- Rear half of the clamp that holds an electric screwdriver on its slide.
- Screwdriver: gripped on a 36 mm collar, 20 mm high. It reacts up to 2 N m, and the bit's thrust pushes it up with as much as 58 N. No shoulder below the collar holds it down.
- Datum: the screwdriver's axis.
- The slide's face lies 26 mm behind, with holes for M4 screws 14 mm each side.
- A front clamp half, 60 mm wide, is drawn on by M4 screws 24 mm each side.
- A 7 mm push post passes upright, 38 mm to the right and 15 mm behind. A 13 mm spring on it presses down with up to 58 N; a 15 mm washer lifts from below. The post may not steer the slide, which has its own rail.
- The screwdriver must come out without disturbing the slide.
- Two per machine, 120 a year.

Grip comes first. On an 18 mm radius, 2 N m pulls round the collar with 2 / 0.018 = 111 N, and the bit's thrust pulls along it with 58 N: together √(111² + 58²) = 125 N. With friction of 0.15 on both halves, holding that takes 125 / (2 × 0.15) = 417 N of clamping, or 209 N for each front screw. M4 gives that with ease. The split face stops 0.5 mm short of the collar's centre, so the screws close on the collar before the halves meet.

The block is milled from 6061 plate, 20 mm high like the collar. Behind the bore 8 mm of metal remains.

The right side extends to 47 mm to make a seat for spring and washer. Its hole is 7.5 mm, loose on the post, so that only the rail guides. Separate threads face back and front, so the screwdriver can be changed with this half left in place.

CAD program (CadQuery, mm):

```python
"""Driver clamp. The screwdriver's axis is upright at x = 0, y = -49; the clamp's underside is at z = 100."""

import cadquery as cq

RIGHT = (1, 0, 0)
BACK = (0, 1, 0)
FRONT = (0, -1, 0)
PITCH = {3: 0.5, 4: 0.7, 5: 0.8, 6: 1, 8: 1.25, 16: 2}
BIT_Y = -49
SLIDE_Y = -23
CLAMP_Z = (100, 120)
CLAMP_HALF = 30
CLAMP_BORE = 36
CLAMP_GAP = 1
CLAMP_SCREWS = (14, 24)
CYLINDER_AT = (38, -34)
PUSH_SHANK = 7


def mid(span):
    return (span[0] + span[-1]) / 2


def tapped(body, which, y, out, size, depth):
    """Blind threads, drilled two and a half pitches deeper."""
    face = cq.Workplane(cq.Plane(origin=(0, y, mid(CLAMP_Z)), xDir=RIGHT, normal=out))
    points = [(-CLAMP_SCREWS[which], 0), (CLAMP_SCREWS[which], 0)]
    return (
        body.copyWorkplane(face)
        .pushPoints(points)
        .hole(size, depth)
        .pushPoints(points)
        .hole(size - PITCH[size], depth + 2.5 * PITCH[size])
    )


(x, y), split, height = CYLINDER_AT, BIT_Y + CLAMP_GAP / 2, CLAMP_Z[1] - CLAMP_Z[0]
clamp = (
    cq.Workplane("XY", origin=(0, 0, CLAMP_Z[0]))
    .polyline([(-CLAMP_HALF, SLIDE_Y), (-CLAMP_HALF, split), (x + 9, split), (x + 9, SLIDE_Y)])
    .close()
    .extrude(height)
    .edges("|Z and >X and <Y")
    .fillet(6)
)
clamp = (
    clamp.copyWorkplane(cq.Workplane("XY", origin=(0, 0, CLAMP_Z[1])))
    .pushPoints([(0, BIT_Y)])
    .hole(CLAMP_BORE)
    .pushPoints([(x, y)])
    .hole(PUSH_SHANK + 0.5)  # loose, as the rail guides the slide
)
clamp = tapped(clamp, 0, SLIDE_Y, BACK, 4, 9)
clamp = tapped(clamp, 1, split, FRONT, 4, 11)

result = clamp
```
